Mains terminals on the front of a servo drive need a cover that a fitter opens by finger. Datum: x from the left face of the drive's cover at y = 24 (ahead of that it leans in by 1 degree; the heat sink's fins stand 7 mm further left), y rearward from the drive's front, z from the opening's middle.

- The opening is 28 mm wide and 79.5 mm high at the front, and is open to the left, where the wires leave. Its walls draw in by 0.5 degrees each, so that at y = 9.3 each end stands 0.08 mm further in.
- A round pin, 3 mm across, stands 1.6 mm into the opening from each end, at x = 24.8, y = 2.8.
- Near the left edge, a ledge at each end stops the lid at y = 7.
- Each end wall, 2 mm thick, has a recess 4.6 mm wide right through it, centred at x = 5.5 and starting at y = 9.3.
- The terminal screws' heads begin at y = 9.4, centred at x = 13.5. The barriers of their strip stand further forward, from y = 6, between x = 7.5 and 27 and up to 38.75 mm either side of the middle in z.
- The lid must open past 90 degrees, stay shut under vibration and come off unbroken if forced too far.
- The terminals should be seen with the lid shut. They carry mains voltage, so it must resist fire.
- Yearly: 20,000.

Smoked polycarbonate shows the terminals, comes in a flame-retardant grade and is tough enough for snap arms. Hinge, arms and plate are one moulding, with two slides forming the ends.

The plate is 1.5 mm thick and 78.9 mm high, which leaves 0.3 mm at each end. Its left edge turns back to the ledges and covers the open side as far as y = 7; the wires leave behind it.

Two arms, 1.25 mm thick, reach into the recesses. Their barbs bend them about 0.6 mm on the way in. Over 8.5 mm that is a strain of 1.5%, with some 3 N on each. Both flanks of a barb are ramps, so a pull at the nib on the edge opens the lid.

Each hinge eye has a 3.2 mm bore and a throat of 2.7 mm, so it snaps over its pin. It reaches back to y = 5.6, 0.4 mm short of the terminal strip. The rounded back lets the lid turn 97.6 degrees before it meets the opening's edge. Forced further, the eyes slip off their pins and can be pressed on again.

The model, in CadQuery:

```python
"""Terminal lid. In the drive's x and y, with its middle at z = 0. The throats of its eyes are narrower than the pivots and, with the lid open, face into the bay:
a shutting finger doesn't unhook it, and forced past its stop it snaps off."""

import math
import cadquery as cq

EDGE_R = 2.5
NOSE = 24
BAY_H = 79.5
LID_T, LID_RETURN, LID_PLAY = 1.5, 7, 0.3
PIVOT_X = 24.8
PIVOT_Y = 2.8
PIVOT_D = 3
PIVOT_PLAY = 0.2
THROAT_W, THROAT_ANGLE = 2.7, -40  # each of the lid's eyes snaps over its round pivot with about 6 N
CATCH_X, CATCH_W, CATCH_T, CATCH_Y, CATCH_BARB = 5.5, 2.6, 1.25, 9.3, 0.8  # two barbed arms hold the lid shut with about 5 N


def tan(degrees):
    return math.tan(math.radians(degrees))


LID_H, LID_CHEEK = BAY_H - 2 * LID_PLAY, 1.5


def catch_outline(way):
    """(y, z) of the upper or lower arm; both flanks of its barb are ramps."""
    end, foot = LID_H / 2, CATCH_Y - 0.1
    tip = foot + 2.5 * CATCH_BARB
    return [(y, way * z) for y, z in ((LID_T, end - CATCH_T), (tip, end - CATCH_T), (tip, end), (foot + CATCH_BARB, end + CATCH_BARB), (foot, end), (LID_T, end))]


def lid_eye():
    """The bore for a pivot, with its flared throat; its middle is the origin."""
    half, land, end = THROAT_W / 2, PIVOT_D / 2, PIVOT_Y + 0.2
    side = [(0, half), (land, half), (end, half + (end - land) * tan(15))]
    base = cq.Workplane("XY", origin=(0, 0, -LID_CHEEK))
    throat = base.polyline(side + [(u, -v) for u, v in side[::-1]]).close().extrude(2 * LID_CHEEK)
    bore = base.circle((PIVOT_D + PIVOT_PLAY) / 2).extrude(2 * LID_CHEEK)
    return bore.union(throat.rotate((0, 0, 0), (0, 0, 1), THROAT_ANGLE))


edge, tail, eye = NOSE * tan(1), PIVOT_X + PIVOT_Y, lid_eye()
back = math.sqrt(PIVOT_Y**2 - (PIVOT_Y - LID_T) ** 2)

lid = (
    cq.Workplane("XY", origin=(0, 0, -LID_H / 2))
    .moveTo(edge, 0)
    .lineTo(PIVOT_X, 0)
    .tangentArcPoint((PIVOT_X + back, LID_T), relative=False)  # the rounded back of the hinge
    .lineTo(edge + LID_T, LID_T)
    .lineTo(edge + LID_T - 0.25, LID_RETURN)
    .lineTo(edge - 0.15, LID_RETURN)
    .close()
    .extrude(LID_H)
    .edges(cq.selectors.NearestToPointSelector((edge, 0, 0)))
    .fillet(EDGE_R)
    .edges(cq.selectors.NearestToPointSelector((edge + LID_T, LID_T, 0)))
    .fillet(EDGE_R - LID_T)
)

for z in (LID_H / 2 - LID_CHEEK, -LID_H / 2):
    cheek = (
        cq.Workplane("XY", origin=(0, 0, z))
        .moveTo(PIVOT_X, 0)
        .threePointArc((tail, PIVOT_Y), (PIVOT_X - PIVOT_Y, PIVOT_Y))
        .lineTo(PIVOT_X - PIVOT_Y, 0)
        .close()
        .extrude(LID_CHEEK)
    )
    lid = lid.union(cheek)

for z in (LID_H / 2, -LID_H / 2):
    lid = lid.cut(eye.translate((PIVOT_X, PIVOT_Y, z)))

for way in (-1, 1):
    arm = cq.Workplane("YZ", origin=(CATCH_X - CATCH_W / 2, 0, 0)).polyline(catch_outline(way)).close().extrude(CATCH_W)
    lid = lid.union(arm)

# a nib for the finger nail
nib = cq.Workplane("XY", origin=(edge + 0.2, LID_RETURN - 1.2, 0)).box(2, 1.2, 4, centered=(True, False, True))
lid = lid.union(nib)

result = lid
```
